This piece turns a wafer robot's forearm at the elbow, driven by a 9 mm wide 5GT belt on 20 teeth, at up to 4 N m. Heights count from its lower end. The belt runs from 0.3 to 9.3 mm. Two 15 × 24 × 5 mm bearings have their outer rings at 1.5 to 6.5 and 20.4 to 25.4 mm, with a 13.9 mm long spacer between them, clamped from above by a plate with four M2 screws on a 14 mm radius. The forearm sits at 25 mm, on four M2.5 screws and two 2.5 mm dowels on a 19.5 mm radius, and one tooth groove must lie 2.7° from its centreline. The upper arm surrounds it with a 34 mm hole from 11 to 18.3 mm and a 48 mm recess from there to 21 mm. 300 a year, in a clean room.

Pulley, bearing housing and forearm flange all share one axis, so they are one turned 6061 piece, with the teeth milled afterwards. It is anodised black.

The 24 mm bearing bore passes down through the teeth and leaves 1.4 mm under the grooves. It ends on a 21 mm lip that stops the lower ring. The upper ring stands 0.4 mm proud, so the clamp plate presses on the ring and not on the hub.

Above the teeth a 33 mm drum passes the arm's hole with 0.5 mm to spare, and its edge keeps the belt from climbing. The 46 mm flange is 6 mm thick and runs 0.7 mm above the recess's floor, so its screw heads are sunk into it from below.

The dowels carry the torque: 4 / 0.0195 = 205 N, shared by two. They also fix the teeth to the forearm's heading.

CAD program (build123d, mm):

```python
"""Elbow hub."""

import math
from collections import namedtuple
from build123d import *

def polar(radius, angle, centre=(0, 0)):
    return centre[0] + radius * math.cos(math.radians(angle)), centre[1] + radius * math.sin(math.radians(angle))


def spaced(radius, count, start=0, centre=(0, 0)):
    return [polar(radius, start + 360 * k / count, centre) for k in range(count)]


def heading(start, end):
    return math.degrees(math.atan2(end[1] - start[1], end[0] - start[0]))


class Round(namedtuple("Round", "outside bore edge", defaults=((), 0.4))):
    """A turned shape that stands on z = 0: outside and bore as (diameter, up to z), and the chamfer of its edges."""

    d = property(lambda self: max(d for d, _ in self.outside))
    length = property(lambda self: self.outside[-1][1])


class Teeth(namedtuple("Teeth", "count pitch z0 z1 start", defaults=(0,))):
    """GT pulley teeth of 3 or 5 mm pitch, from z0 to z1; the first groove lies at the angle start."""

    form = property(lambda self: GT[self.pitch])
    pitch_r = property(lambda self: self.count * self.pitch / math.tau)
    d = property(lambda self: round(2 * (self.pitch_r - self.form.cord), 2))
    root = property(lambda self: self.d / 2 - self.form.depth)

    def meshed(self, angle, driver, driver_angle):
        """These teeth, turned to mesh with the straight run of a link's belt; the angles are the two pulleys' in that link."""
        normal = -math.acos((driver.pitch_r - self.pitch_r) / LINK)
        run = driver.pitch_r * (normal - math.radians(driver_angle)) - LINK * math.sin(normal)
        return self._replace(start=round((math.degrees(normal - run / self.pitch_r) - angle) % (360 / self.count), 1))


Holes = namedtuple("Holes", "kind d at z depth lead fine", defaults=(0.4, None))
Profile = namedtuple("Profile", "cord depth groove tip back")
Bearing = namedtuple("Bearing", "bore d width")
GT, GT_FLANK = {3: Profile(0.38, 1.14, 0.85, 0.25, 1.26), 5: Profile(0.57, 1.93, 1.44, 0.5, 1.88)}, 12
UNC_4_40 = 2.845
PITCH = {2: 0.4, 2.5: 0.45, UNC_4_40: 0.635, 3: 0.5, 4: 0.7, 5: 0.8}
CLEAR = {2: 2.4, 2.5: 2.9, 3: 3.4, 4: 4.5, 5: 5.5}
SUNK_HEAD = 2.24  # ISO 10642, times the thread
B6802 = Bearing(15, 24, 5)
PRESS = 0.02  # added to the reamed holes, so that the hub slips onto the forearm's m6 dowels
CLAMP_GAP = 0.4  # under what clamps a stack of two rings, which may be 0.12 narrow each
DOWEL_D = 2.5
LINK = 112
UPPER_ANGLE, FORE_ANGLE = 141.5, 186.5
COLLAR_Z = 369
FORE_Z = 411
COLLAR_H = 9.5
SHOULDER_Z = COLLAR_Z + COLLAR_H
SHOULDER_TEETH = Teeth(40, 5, 7.5, 17)
NOSE_D = 46
FLOOR_SINK = 2.6
HUB_SCREW_R = 19.5
DRUM_D = 33
HUB_Z = SHOULDER_Z + SHOULDER_TEETH.z0
CLAMP_Z = FORE_Z + CLAMP_GAP
CLAMP_SCREWS = spaced(14, 4)
ELBOW_BEARING_Z = (HUB_Z + 1.5, CLAMP_Z - B6802.width)
HUB_TEETH, HUB_L, HUB_FLANGE = Teeth(20, 5, 0, 10).meshed(FORE_ANGLE - UPPER_ANGLE, SHOULDER_TEETH, -UPPER_ANGLE), FORE_Z - HUB_Z, 6
HUB = Round([(HUB_TEETH.d, HUB_TEETH.z1), (DRUM_D, HUB_L - HUB_FLANGE), (NOSE_D, HUB_L)], [(21, ELBOW_BEARING_Z[0] - HUB_Z), (B6802.d, HUB_L)], 0.3)
HUB_SCREWS, FORE_DOWELS = [polar(HUB_SCREW_R, a) for a in (65, 150, 210, 295)], [polar(HUB_SCREW_R, a) for a in (105, 255)]
HUB_HOLES = [
    Holes("drill", CLEAR[2.5], HUB_SCREWS, HUB_L - HUB_FLANGE, HUB_FLANGE),
    Holes("flat", 4.8, HUB_SCREWS, HUB_L - HUB_FLANGE, FLOOR_SINK),
    Holes("ream", DOWEL_D + PRESS, FORE_DOWELS, HUB_L - HUB_FLANGE, HUB_FLANGE),
    Holes("tap", 2, CLAMP_SCREWS, HUB_L, -5.5),
]


def stepped(steps):
    """The corners (r, z) of a stepped outline, from z = 0 up."""
    starts = [0, *(z for _, z in steps)]
    return [(d / 2, z) for (d, top), start in zip(steps, starts) for z in (start, top)]


def outlines(shape):
    """The outside and the bore of a turned shape as (r, z), both from z = 0 up, with their edges chamfered."""
    outside, bore = stepped(shape.outside), stepped(shape.bore or [(0, shape.length)])
    loop, cut = outside + bore[::-1], []
    for before, here, after in zip([loop[-1], *loop], loop, [*loop[1:], loop[0]]):
        back, on = Vector(before) - Vector(here), Vector(after) - Vector(here)
        size = min(shape.edge, 0.4 * back.length, 0.4 * on.length)
        convex = here[0] > 0 and on.cross(back).Z > 0
        cut.append([tuple(Vector(here) + way.normalized() * size)[:2] for way in (back, on)] if convex else [here])
    return sum(cut[: len(outside)], []), sum(cut[len(outside) :], [])[::-1]


def half_section(shape):
    outside, bore = outlines(shape)
    return Face(Wire.make_polygon([(r, 0, z) for r, z in outside + bore[::-1]]))


def wrapped(wheels, grow=0.0):
    """The face inside a band that runs anticlockwise round circles (centre, radius); it passes those of negative radius on their inner side."""
    wheels = [(at, radius + grow) for at, radius in wheels]
    pairs = list(zip(wheels, [*wheels[1:], wheels[0]]))
    normals = [heading(a, b) - math.degrees(math.acos((ra - rb) / math.dist(a, b))) for (a, ra), (b, rb) in pairs]
    edges = []
    for k, ((a, ra), (b, rb)) in enumerate(pairs):
        sweep = (normals[k] - normals[k - 1]) % 360 - (360 if ra < 0 else 0)
        edges.append(Edge.make_three_point_arc(*(polar(ra, normals[k - 1] + sweep * t, a) for t in (0, 0.5, 1))))
        edges.append(Edge.make_line(polar(ra, normals[k], a), polar(rb, normals[k], b)))
    return Face(Wire(edges))


def rod(at, d, z0, z1, mode=Mode.ADD):
    with Locations(*[(x, y, (z0 + z1) / 2) for x, y in at]):
        Cylinder(d / 2, abs(z1 - z0), mode=mode)


def countersink(at, d, z, way):
    """A cone of 90 degrees, d across at the face z, that points along way."""
    with Locations(*[Location((x, y, z), (0 if way > 0 else 180, 0, 0)) for x, y in at]):
        Cone(d / 2, d / 8, 3 * d / 8, align=(Align.CENTER, Align.CENTER, Align.MIN), mode=Mode.SUBTRACT)


def tap_drill(d):
    return round(round((d - PITCH[d]) / 0.05) * 0.05, 2)


def cut_holes(patterns):
    for kind, d, at, z, depth, lead, _ in patterns:
        way = math.copysign(1, depth)
        if kind == "sink":
            countersink(at, SUNK_HEAD * d, z, way)
            continue
        rod(at, d, z, z + depth, Mode.SUBTRACT)
        if kind == "tap":
            rod(at, tap_drill(d), z, z + depth + way * 2 * PITCH[d], Mode.SUBTRACT)
        if kind in ("seat", "mouth"):
            with Locations(*[Location((x, y, z), (0 if way > 0 else 180, 0, 0)) for x, y in at]):
                Cone(d / 2 + lead, d / 2 - 0.1, lead + 0.1, align=(Align.CENTER, Align.CENTER, Align.MIN), mode=Mode.SUBTRACT)


def cut_teeth(teeth):
    form = teeth.form
    groove = wrapped([((0, 0), form.groove), ((form.depth, 0), form.groove + form.depth * math.sin(math.radians(GT_FLANK)))])
    with BuildSketch() as section:
        Circle(teeth.d / 2)
        with PolarLocations(teeth.root + form.groove, teeth.count):
            add(groove, mode=Mode.SUBTRACT)
        fillet(section.vertices().filter_by(lambda v: math.hypot(v.X, v.Y) > teeth.d / 2 - 0.01), form.tip)
    with BuildSketch(Plane.XY.offset(teeth.z0)) as waste:
        Circle(teeth.d / 2 + 1)
        add(section.sketch, rotation=teeth.start, mode=Mode.SUBTRACT)
    extrude(waste.sketch, teeth.z1 - teeth.z0, mode=Mode.SUBTRACT)


shape = HUB
holes = HUB_HOLES
teeth = HUB_TEETH

with BuildPart() as piece:
    revolve(half_section(shape), Axis.Z)
    if teeth:
        cut_teeth(teeth)
    cut_holes(holes)

result = piece.part
```
